We need the wall of an upright pressure vessel that takes oil mist out of compressed helium. Gas leaves a filter element in the middle, rises round it and goes out at the top; the oil must fall to the floor.

Heights are from the floor's shoulder.
- Head's shoulder: at 226 mm. Floor and head are 304, and will be turned to suit your bore.
- Filter element, on the axis: 67 mm across, its end discs 81 mm, between 40 and 214 mm high.
- Drain tube: 6.35 mm, upright, 45.2 mm from the axis.
- Foot screws: they need a spanner from above, so stay within a 125 mm circle.

Gas flow is 0.43 l/s at working pressure. The safety valve opens at 26 bar; the wall must not yield at 39. Seams are welded by hand, by one coded welder. 150 vessels a year.

The drain tube reaches 48.4 mm from the axis, so the bore must exceed 97 mm, and the foot screws cap the outside at 125. Standard 114.3 x 3 mm tube fits between: its 108.3 mm bore leaves 5.8 mm beyond the drain tube.

That bore also keeps the gas slow. Past the 81 mm disc there is π/4 × (108.3² − 81²) = 4,060 mm², so the gas rises at 0.43×10⁻³ / 4.06×10⁻³ = 0.11 m/s, and drops that leave the element can fall.

At 39 bar the wall sees 3.9 × 108.3 / (2 × 3) = 70 MPa, about a third of what 304 bears before it yields. The steel matches the floor and head for welding.

The part is sawn to 226 mm with square ends and no holes. All ports are left to the head, so the welder has just two round seams to make here.

CAD program (build123d, mm):

```python
"""Separator shell. z = 0 is the underside of the vessel's foot, 13.04 mm below the floor's shoulder."""

from types import SimpleNamespace
from build123d import *

THICK = 3.04
PLATE = 4.76
VESSEL_D, VESSEL_WALL, VESSEL_L = 114.3, 3, 180
VESSEL_BORE = VESSEL_D - 2 * VESSEL_WALL
END = SimpleNamespace(d=VESSEL_D, t=PLATE, flat=52, knuckle=16, h=28, spigot=VESSEL_BORE - 0.6)
VESSEL_TOP = THICK + VESSEL_L + 2 * END.h
FLOOR_T = 10


def boss(d, z0, z1, mode=Mode.ADD):
    with Locations((0, 0, (z0 + z1) / 2)):
        Cylinder(d / 2, abs(z1 - z0), mode=mode)


def bore(d, z0, z1):
    boss(d, z0, z1, Mode.SUBTRACT)


od = VESSEL_D
inside = VESSEL_BORE
z0 = THICK + FLOOR_T
z1 = VESSEL_TOP

with BuildPart() as piece:
    boss(od, z0, z1)
    bore(inside, z0, z1)

result = piece.part
```
